- Holds a loudspeaker behind the grille of a robot's skirt, and keeps sound from the cone's front from leaking into the body.
- Datum: the middle of the grille on the outer skin, with the plane that touches the skin there.
- The grille's holes fill a circle 117 mm across. The skin is 4 mm thick and curved. At 66 mm from the middle it lies about 3 mm behind the datum plane at left and right, about 2 mm in front of it at the top and about 6 mm in front at the bottom.
- Speaker: 270 g, flange 102 mm square and 1 mm thick, basket 90 mm across, four M4 holes on an 81.5 mm square, 37 mm deep behind the flange's front. It is fitted and replaced from inside.
- The speaker's back may reach 75 mm behind the datum.
- No screw may show outside. Van jolts reach 3 g.
- 300 a year.

The awkward face is the rim, which has to meet a skin curved in two directions. Printing in PETG makes that shape without a mould, which suits 300 a year.

The cup is a round wall, 132 mm outside and 124 mm inside, so it clears the 117 mm grille. Its rim follows the inside of the skin with 0.2 mm left for adhesive. The bond seals the front of the speaker and needs no outside screw.

The speaker's flange sits 28 mm behind the datum, so its back reaches 28 + 37 = 65 mm, inside the 75 mm allowed. The floor is 6 mm thick with a 93 mm opening in front of the 90 mm basket. Four 5 mm holes take threaded inserts 6 mm long, as deep as the floor, so the speaker can be changed from inside. The flat floor lies on the print bed and the wall rises from it, so no supports are needed.

The model, in CadQuery:

```python
"""Speaker cup. Its rim follows the inside of the skirt.

The origin is the middle of the floor's back, where the speaker's flange sits, 28 mm behind the datum; z points out to the grille and y up the skirt.
"""

import math
import cadquery as cq

WALL = 4
EDGE = 8  # radius where a shell turns into its flat end
RIVET_HEAD_T = 1  # each shell stands on the heads of its rivet nuts
FLOOR_Z = 30
KNEE_Z = 518
HEM_Z = FLOOR_Z + RIVET_HEAD_T
SKIRT = [(30, 290, 269, 282, 2.08, 0), (60, 288, 272, 280, 2.08, 0), (100, 281, 271, 270, 2.05, 0), (130, 271, 261, 254, 2.1, 0),
         (165, 251, 231, 222, 2.15, 0), (205, 225, 186, 181, 2.3, 0), (245, 206, 147, 146, 2.5, 0), (290, 197, 117, 120, 2.8, 4),
         (340, 195, 102, 106, 3.1, 36), (420, 192, 98, 99, 3.3, 52), (490, 185, 97, 95, 3.3, 56), (518, 180, 95, 93, 3.3, 56)]
GROOVE_HALF, GROOVE_ROOT = 105, 14
GRILLE_Z = 245
WINDOW_GLUE = 0.2
SPEAKER_CUT = 93
SPEAKER_PITCH = 81.5
CUP_D, CUP_WALL, CUP_DEPTH, CUP_FLOOR = 132, 4, 28, 6


def between(a, b, steps):
    return [a + (b - a) * k / steps for k in range(steps + 1)]


def row_at(rows, z):
    """The sizes at z, on smooth curves through the rows."""
    z = min(max(z, rows[0][0]), rows[-1][0])
    k = min(sum(r[0] <= z for r in rows), len(rows) - 1)
    before, a, b, after = rows[max(k - 2, 0)], rows[k - 1], rows[k], rows[min(k + 1, len(rows) - 1)]
    step = b[0] - a[0]
    t = (z - a[0]) / step
    return [(1 + 2 * t) * (1 - t) ** 2 * p + t * t * (3 - 2 * t) * q
            + step * t * (1 - t) * ((1 - t) * (q - o) / (b[0] - before[0]) - t * (r - p) / (after[0] - a[0]))
            for o, p, q, r in zip(before[1:], a[1:], b[1:], after[1:])]


def bearings(count, crowd=0.0):
    """Angles round a section from its front; crowd gathers them at front and back."""
    return [t - crowd * math.sin(2 * t) for t in between(0, 2 * math.pi, count)[:-1]]


def on_body(rows, z, bearing):
    """The point of the body's skin at that height and bearing."""
    half, front, back, full, groove = row_at(rows, z)
    s, c = math.sin(bearing), math.cos(bearing)
    reach = (abs(s) ** full + abs(c) ** full) ** (-1 / full)
    x, y = half * reach * s, -(front if c > 0 else back) * reach * c
    if c > 0:
        y += max(groove, 0) * max(1 - (math.hypot(x, GROOVE_ROOT) - GROOVE_ROOT) / GROOVE_HALF, 0) ** 2.6
    return cq.Vector(x, y, z)


def inset_sections(sections, wall):
    """The sections of the room inside a wall of even thickness; both ends are flat and level."""
    count, last = len(sections[0]), len(sections) - 1
    room = []
    for k, ring in enumerate(sections):
        room.append([])
        for i, p in enumerate(ring):
            along = (ring[(i + 1) % count] - p).normalized() + (p - ring[i - 1]).normalized()
            a = (p - sections[k - 1][i]).cross(along).normalized() if k else cq.Vector(0, 0, 1)
            b = (sections[k + 1][i] - p).cross(along).normalized() if k < last else cq.Vector(0, 0, -1)
            room[-1].append(p + (a + b) * (wall / (1 + a.dot(b))))
    return room


def outline(ring):
    """A section as a wire: its back half and its front half, which meet at the mould's parting."""
    quarter = len(ring) // 4
    halves = ring[quarter:3 * quarter + 1], ring[3 * quarter:] + ring[:quarter + 1]
    return cq.Wire.assembleEdges([cq.Edge.makeSpline(half, parameters=list(range(len(half)))) for half in halves])


def skirt_room(wall):
    """The room inside the skirt, between its rounded ends."""
    about = bearings(56, 0.33)
    sections = [[on_body(SKIRT, z, t) for t in about] for z in between(HEM_Z + EDGE, KNEE_Z - EDGE, 26)]
    return cq.Solid.makeLoft([outline(ring) for ring in inset_sections(sections, wall)])


def facing(origin, way):
    """A plane whose z points that way and whose y points upward."""
    return cq.Plane(origin, xDir=cq.Vector(0, 0, 1).cross(way), normal=way)


def skirt_face(z, bearing):
    """The plane that touches the skirt there."""
    t = math.radians(bearing)
    round_it, up_it = on_body(SKIRT, z, t + 0.01) - on_body(SKIRT, z, t - 0.01), on_body(SKIRT, z + 2, t) - on_body(SKIRT, z - 2, t)
    return facing(on_body(SKIRT, z, t), round_it.cross(up_it).normalized())


GRILLE = skirt_face(GRILLE_Z, 0)

seat = cq.Workplane(GRILLE).workplane(offset=-CUP_DEPTH).plane
room = skirt_room(WALL + WINDOW_GLUE).moved(cq.Location(seat).inverse)

bore = cq.Workplane("XY", origin=(0, 0, CUP_FLOOR)).circle(CUP_D / 2 - CUP_WALL).extrude(2 * CUP_DEPTH)
screws = cq.Workplane("XY").rarray(SPEAKER_PITCH, SPEAKER_PITCH, 2, 2).circle(2.5).extrude(CUP_FLOOR)

cup = (
    cq.Workplane("XY")
    .circle(CUP_D / 2)
    .circle(SPEAKER_CUT / 2)
    .extrude(CUP_DEPTH + 15)
    .cut(bore)
    .cut(screws)
    .intersect(cq.Workplane(obj=room))
)

result = cup
```
